- Four of these uprights are needed a year, for one tracked load carrier.
- Two of them hang a rear road axle's bearing bar under each side of the deck.
- Heights from the floor: the deck member's underside is at 444.6 mm, the bar's top at 205 mm and the axle at 149.4 mm. Both neighbours are steel tubes 25.4 mm wide.
- A pair stands 184.6 mm apart between centres, one at each end of the bar.
- Worst upright load: 2,630 N a pair, in a 2 g bump.
- Worst sideways load: 650 N a pair at axle height, as the carrier turns on the spot.
- A track runs past, 22 mm outside the neighbours' centreline.
- Mud and rain reach it, and it is closed at both ends once fitted.

The gap between the neighbours is 444.6 - 205 = 239.6 mm, which is the sawn length. Square ends are enough, as both joints are flat and welded.

The section is 25.4 mm square S235 tube, flush with both neighbours. That leaves 9.3 mm to the track. A 1.5 mm wall does. In the bump each leg takes 1,315 N on 139 mm², about 10 MPa. Turning is harder on it: 650 N x 295 mm, shared by two legs, is 96 N m at the top weld. Over a section modulus of 1,025 mm³ that is 94 MPa, against a yield of 235.

Welding shuts the tube at both ends. A 4 mm hole in one wall, 10 mm above the lower end, lets hot air out during welding and water out later. It is low because water collects there, and far from the top weld, where the leg bends most.

CAD program (CadQuery, mm):

```python
"""Long leg."""

import cadquery as cq

DECK_Z = 470
TUBE, WALL, CORNER = 25.4, 1.5, 2.5                # 1 inch square tube
VENT_D, DRAIN_H = 4, 10                            # lets the air out of a tube as it is welded shut, and water later
UNDER_DECK = DECK_Z - TUBE
TYRE_R = 126
TYRE_SQUEEZE = 2
SLAT_H = 25.4
ROAD_Z = SLAT_H + TYRE_R - TYRE_SQUEEZE
LIGHT_HEIGHT = 30.2                                # Pillow block
REAR_BAR_Z = ROAD_Z + LIGHT_HEIGHT                 # underside of the hanger bar
LONG_LEG_L = UNDER_DECK - REAR_BAR_Z - TUBE


def box_tube(length, w=TUBE, h=TUBE, wall=WALL, corner=CORNER):
    """A length of hollow section, centred, along X."""
    bore = (
        cq.Workplane("XY")
        .box(length, w - 2 * wall, h - 2 * wall)
        .edges("|X")
        .fillet(corner - wall)
    )
    return cq.Workplane("XY").box(length, w, h).edges("|X").fillet(corner).cut(bore)


def drain(length):
    """The vent of an upright, at its lower end."""
    return (
        cq.Workplane("XY")
        .center(DRAIN_H - length / 2, 0)
        .circle(VENT_D / 2)
        .extrude(-TUBE)
    )


result = box_tube(LONG_LEG_L).cut(drain(LONG_LEG_L))
```
